- Carries a catheter into a vein, leads blood back, then is drawn out through a safety clip. Datum: the point; distances run rearward.
- Catheter: tip at 3.2 mm, bore 0.7 there, 0.85 from 4.2 mm on. The bevel's heel lies 0 to 1 mm ahead of that tip.
- Clip: hole 0.72 in a rear wall. Something on the needle must catch this wall. The clip's last lip lets go 5.25 mm ahead of it, and by then the point must have passed. Lips rub on the left and right sides.
- Holder: glue seat from 63.2 to 68.5 mm, with a recess to 69.2.
- Free length ahead of the hub: 36.2 mm. Puncture load 2 N; pull 20 N.
- Yearly need: 20 million.

Stiffness sets the tube. Stainless 304, 0.7 x 0.1 wall, buckles at 3.2 N over the free length if clamped at the hub's nose; 0.6 would give way at 1.9. Play in the nose lowers both, so puncture is to be tested. The 0.5 bore carries the blood.

Length is 69.0, so the butt stands just out of the glue seat and stays open.

Three ground facets make the point. The main one, at 14°, is 2.8 mm long, which puts the heel 0.4 mm ahead of the catheter's tip. Two side facets at 40° form the cutting edges.

The stop costs no extra piece: the tube is pinched oval, 0.84 wide, between 4.2 and 5.0 mm. That is wider than the clip's hole, yet passes the catheter's bore. Ending at 5.0, it catches 0.25 mm after the point has left the last lip. The oval lies at 45°, so it measures only 0.71 across the lips, and its bore stays open.

The model, in build123d:

```python
"""Needle. A tube with a three-facet point, pinched oval behind it; the oval lies aslant, so that the lips of the clip meet no step."""

from math import cos, radians, sin
from build123d import *

NEEDLE_D = 0.7
NEEDLE_T = 0.1
NEEDLE_L = 69.0
FACETS = ((14, 90), (40, 35), (40, 145))  # slope, and heading of the edge from X
CRIMP_X, CRIMP_L, CRIMP_W = 4.6, 0.8, 0.84  # wider than the clip's hole, narrower than the catheter's bore
crimp = CRIMP_W

r, end = NEEDLE_D / 2, CRIMP_L / 2
sections = (0, r), (CRIMP_X - end, r), (CRIMP_X - end + 0.2, crimp / 2), (CRIMP_X + end - 0.2, crimp / 2), (CRIMP_X + end, r), (NEEDLE_L, r)
with BuildPart() as needle:
    for wall, mode in ((0, Mode.ADD), (NEEDLE_T, Mode.SUBTRACT)):
        for x, half in sections:
            with BuildSketch(Plane.YZ.offset(x)):
                Ellipse(half - wall, NEEDLE_D - half - wall, rotation=45)
        loft(ruled=True, mode=mode)
    for slope, heading in FACETS:
        a, h = radians(slope), radians(heading)
        split(bisect_by=Plane((0, 0, -r), z_dir=(sin(a) * sin(h), -sin(a) * cos(h), -cos(a))))

result = needle.part
```
